Seal the joint between a die-cast cover and the machined side of a robot's shoulder casting against hose water and grease.

From the shoulder axis, x forward and z up, the cover's edge is a band drawn round four circles: radius 64.2 at (0, 0), 12.2 at (-130, -95), 20.2 at (-120, -130) and 12.2 at (-26, -138). Inside that edge the casting's seat is at least 6 mm wide, and at the screws it swells to bosses at least 8 mm across. The cover's rim is 3.5 mm wide, and swells to 9.9 mm across at the screws.

Eleven M3 screws pass at (58.7, -14.7), (46.7, 38.5), (0, 60.5), (-50.3, 33.7), (-83.7, -14), (-117, -61.5), (-137.5, -113.6), (-99, -146.5), (-33, -146.5), (-3.4, -118.2) and (27.7, -69.3). The cover should end up 0.8 mm off the seat. It comes off for service.

A flat ring of nitrile sheet does this: it stands grease and water, and stays in one piece when the cover comes off. It is cut from 1 mm sheet with a steel-rule die, so the odd outline costs nothing extra per piece.

Squeezed from 1 to 0.8 mm, the rubber gives up 20 % at the screws. These are up to 66 mm apart, and the cover must carry the pressure between them. A narrow ring helps, since it needs less force. The band is therefore 5 mm wide, within the 6 mm seat. The cover's rim squeezes only the outer 3.5 mm of it, and that is the width that seals; the rest lies free inside.

The screws stand 3.7 mm inside the edge, so a 3.4 mm hole would break through the inner side of a plain 5 mm band. Round each hole the band swells to an eye of 10.4 mm, which keeps 3.5 mm of rubber between the hole and the dry room. On an 8 mm boss the inner 1.2 mm of this overhangs, so 2.3 mm is squeezed and seals.

CAD program (FreeCAD, mm):

```python
"""Turret gasket.

X is forward and Y is the brief's z; the shoulder axis is at (75, 330). The sheet's thickness runs along Z.
"""

import math

import FreeCAD as App
import Part
from FreeCAD import Vector

SHOULDER_X, SHOULDER_Z = 75, 330
GASKET = 1
CLEARANCE = {3: 3.4, 4: 4.5, 5: 5.5, 6: 6.6, 8: 9, 10: 11}


def polar(radius, angle):
    return Vector(radius * math.cos(math.radians(angle)), radius * math.sin(math.radians(angle)), 0)


def wrap(*circles):
    """The outline of a band laid anticlockwise round circles (x, y, r)."""
    runs = []
    for (x0, y0, r0), (x1, y1, r1) in zip(circles, circles[1:] + circles[:1]):
        out = math.degrees(math.atan2(y1 - y0, x1 - x0) - math.acos((r0 - r1) / math.hypot(x1 - x0, y1 - y0)))
        runs.append((Vector(x0, y0, 0) + polar(r0, out), Vector(x1, y1, 0) + polar(r1, out), out))
    edges = []
    for (a, b, start), (c, _, end), (x, y, r) in zip(runs, runs[1:] + runs[:1], circles[1:] + circles[:1]):
        middle = Vector(x, y, 0) + polar(r, start + (end - start) % 360 / 2)
        edges.append(Part.LineSegment(a, b).toShape())
        edges.append(Part.Arc(b, middle, c).toShape())
    return Part.Wire(edges)


def discs(d, at, height):
    return [Part.makeCylinder(d / 2, height, Vector(x, y, 0)) for x, y in at]


def inset(circles, by):
    return tuple((x, y, r - by) for x, y, r in circles)


def pad(circles, height):
    return Part.Face(wrap(*circles)).extrude(Vector(0, 0, height))


def on_rim(circles, by, spots):
    """For each spot, the nearest point that lies so far inside the outline."""
    path = wrap(*inset(circles, by))
    points = [path.distToShape(Part.Vertex(x, y, 0))[1][0][0] for x, y in spots]
    return tuple((round(p.x, 1), round(p.y, 1)) for p in points)


CHEEK_R = 66
CHEEK = ((SHOULDER_X, SHOULDER_Z, CHEEK_R), (-55, 235, 14), (-45, 200, 22), (49, 192, 14))
CHEEK_SCREWS = on_rim(CHEEK, 5.5, ((139, 314), (126, 372), (75, 396), (20, 367), (-13, 319), (-47, 272), (-69, 216), (-24, 176), (42, 176), (76, 209), (107, 258)))
TURRET_COVER = inset(CHEEK, 1.8)


def gasket(circles, width, screws, d, thickness):
    opening = pad(inset(circles, width), thickness).cut(discs(CLEARANCE[d] + 7, screws, thickness))
    sheet = pad(circles, thickness).cut(opening)
    return sheet.cut(discs(CLEARANCE[d], screws, thickness)).removeSplitter()


result = gasket(TURRET_COVER, 5, CHEEK_SCREWS, 3, GASKET)
Part.show(result)
```
